A drone's stabilised camera hangs in an open bay under its nose. This piece is the bay's ceiling and back wall, and the camera hangs from it. Coordinates in mm: x from the centreline, y back from the rotors' centre, z up from the ground.

The ceiling's underside is at z 42.7. Four rubber dampers at (±16, -83.5) and (±16, -60.5) have grooves 7 across and 1.3 wide. A 14 mm motor passes through at (0, -72) and sways with them. The gimbal weighs 36 g, and its yoke reaches x ±21 below.

The nose's cavity narrows forward from x ±32.2 at y -63 to ±24 at y -90, ending at y -92; behind the nose it is ±22.2. The back wall stands at y -49 and reaches down to the belly cover at z 7. The deck behind, top at z 42.7, has screw bosses at (±12, -44). The top shell's posts end at z 55, at (±23, -75), and take 1.7 mm screws from below. Ten fine camera wires rise at y -43.

Make it for 50,000 aircraft a year.

With only 36 g to carry, ABS is enough. Ceiling, wall and towers come from one injection mould, parted at the ceiling's underside.

The ceiling is 1.3 mm thick to suit the dampers' grooves, with 7 mm holes for their necks. The motor's hole is 18 mm, which leaves it 2 mm to sway on every side. The outline follows the nose's cavity with a few tenths of clearance.

Two hollow towers rise to z 55, so the top shell's screws are driven from inside the bay and their heads sit near the top. The ceiling's rear edge lies on the deck and takes two screws there; between them a notch 12 mm wide passes the camera's wires.

The back wall tapers from 1.9 mm at the ceiling to 1.2 mm at its foot for draft. It has a 15 x 1.4 mm slot, formed by a slide, and two thickened pads under the ceiling. A guard hangs on each side of the yoke to about z 30.

The part in CadQuery (millimetres):

```python
"""Bay liner."""

import math
import cadquery as cq

WALL = 1.3
DRAFT = 0.7
CLEAR = 1.9
SPOT = 3.6
FLOOR = 7
BAY_WALL, CEILING = -49, 42.7
LINER_SCREWS = [(s * 12, -44) for s in (1, -1)]
NOSE_TOWERS = [(s * 23, -75) for s in (1, -1)]
TOWER_TOP = 55
LINER_SLOT = (7.5, 11, 12.4)  # half width, foot and top of the slot in the bay's back wall
PAN_Y = -72
DRIVE_D = 14
DAMPERS = [(s * 16, PAN_Y + t * 11.5) for s in (1, -1) for t in (-1, 1)]
DAMPER_NECK = 7


def outline(corners, z=0.0, inset=0.0):
    """A closed outline at height z through corners (x, y, radius), moved in by inset."""
    points, turns, edges = [cq.Vector(x, y, z) for x, y, _ in corners], [], []
    for k, (point, corner) in enumerate(zip(points, corners)):
        into = (point - points[k - 1]).normalized()
        out = (points[(k + 1) % len(points)] - point).normalized()
        half = math.atan2(into.cross(out).z, into.dot(out)) / 2
        left, convex = cq.Vector(-(into + out).y, (into + out).x, 0).normalized(), math.copysign(1, half)
        point = point + left * (inset / math.cos(half))
        radius = max(corner[2] - inset * convex, 0.2) if corner[2] else 0
        run = radius * math.tan(abs(half))
        turns.append((point - into * run, point + left * (convex * radius * (1 / math.cos(half) - 1)), point + out * run))
    for turn, following in zip(turns, [*turns[1:], turns[0]]):
        if (turn[0] - turn[2]).Length > 1e-6:
            edges.append(cq.Edge.makeThreePointArc(*turn))
        edges.append(cq.Edge.makeLine(turn[2], following[0]))
    return cq.Wire.assembleEdges(edges)


def rect(x0, x1, y0, y1, radius=0.0):
    return [(x0, y0, radius), (x1, y0, radius), (x1, y1, radius), (x0, y1, radius)]


def both(half):
    """A whole outline from its +x half."""
    return [*half, *((-x, y, r) for x, y, r in reversed(half) if x)]


def lean(height, draft=DRAFT):
    return abs(height) * math.tan(math.radians(draft))


def slab(corners, z0, z1, draft=DRAFT):
    """An outline extruded from z0 to z1, narrowing by its draft on the way."""
    wires = [outline(corners, z0), outline(corners, z1, lean(z1 - z0, draft))]
    return cq.Workplane(obj=cq.Solid.makeLoft(wires, True))


def rods(places, z0, z1, d):
    return cq.Workplane("XY", origin=(0, 0, z0)).pushPoints(places).circle(d / 2).extrude(z1 - z0)


def bosses(places, root, tip, d):
    """Drafted bosses, d across at their tips."""
    cone = cq.Solid.makeCone(d / 2 + lean(tip - root), d / 2, tip - root)
    return cq.Workplane("XY", origin=(0, 0, root)).pushPoints(places).eachpoint(lambda loc: cone.moved(loc))


def lengthways(points, y0, y1):
    """A profile of (x, z) extruded along y."""
    return cq.Workplane("XZ", origin=(0, y1, 0)).polyline(points).close().extrude(y1 - y0)


plan = both([(0, -91.8, 68), (23.8, -89.75, 6), (31.7, -63.4, 1), (21.8, -59, 1), (21.8, -40.5, 2)])
top = CEILING + WALL
wall = [(-21.6, CEILING + 0.1), (-21.1, 12), (-17.4, FLOOR + 0.2), (17.4, FLOOR + 0.2), (21.1, 12), (21.6, CEILING + 0.1)]

back = lengthways(wall, -60, -40).intersect(
    slab(rect(-30, 30, BAY_WALL - 0.3, BAY_WALL + 1.6), CEILING + 0.1, FLOOR, draft=0.55)
)
ribs = slab(rect(8, 15.5, BAY_WALL - 1.5, BAY_WALL + 0.5, 0.5), CEILING + 0.1, 33).mirror("YZ", union=True)

# guards beside the yoke
guards = (
    lengthways([(17, top - 1), (17.2, 39), (21.4, 38.6), (23, 36.8), (23.2, 30), (25.3, 30), (25.7, top - 1)], -70, -60)
    .intersect(slab(rect(10, 30, -66.6, -64.8), top, 29))
    .mirror("YZ", union=True)
)

notch = (
    cq.Workplane("XY", origin=(0, -42, CEILING - 1))
    .rect(12, 6)
    .extrude(WALL + 2)
    .edges("|Z")
    .fillet(1.5)
)

half, foot, slot_top = LINER_SLOT
liner_slot = slab(rect(-half, half, -slot_top, -foot, 0.3), BAY_WALL + 3, BAY_WALL - 0.5).rotate((0, 0, 0), (1, 0, 0), -90)

result = (
    slab(plan, CEILING, top)
    .union(back)
    .union(ribs)
    .union(guards)
    .union(bosses(NOSE_TOWERS, top - 0.1, TOWER_TOP, 5.9))
    .cut(bosses(NOSE_TOWERS, CEILING - 0.1, TOWER_TOP - WALL, SPOT))
    .cut(rods(NOSE_TOWERS + LINER_SCREWS, CEILING - 1, TOWER_TOP + 1, CLEAR))
    .cut(rods([(0, PAN_Y)], CEILING - 1, top + 1, DRIVE_D + 4))
    .cut(rods(DAMPERS, CEILING - 0.1, top + 1, DAMPER_NECK))
    .cut(notch)
    .cut(liner_slot)
)
```
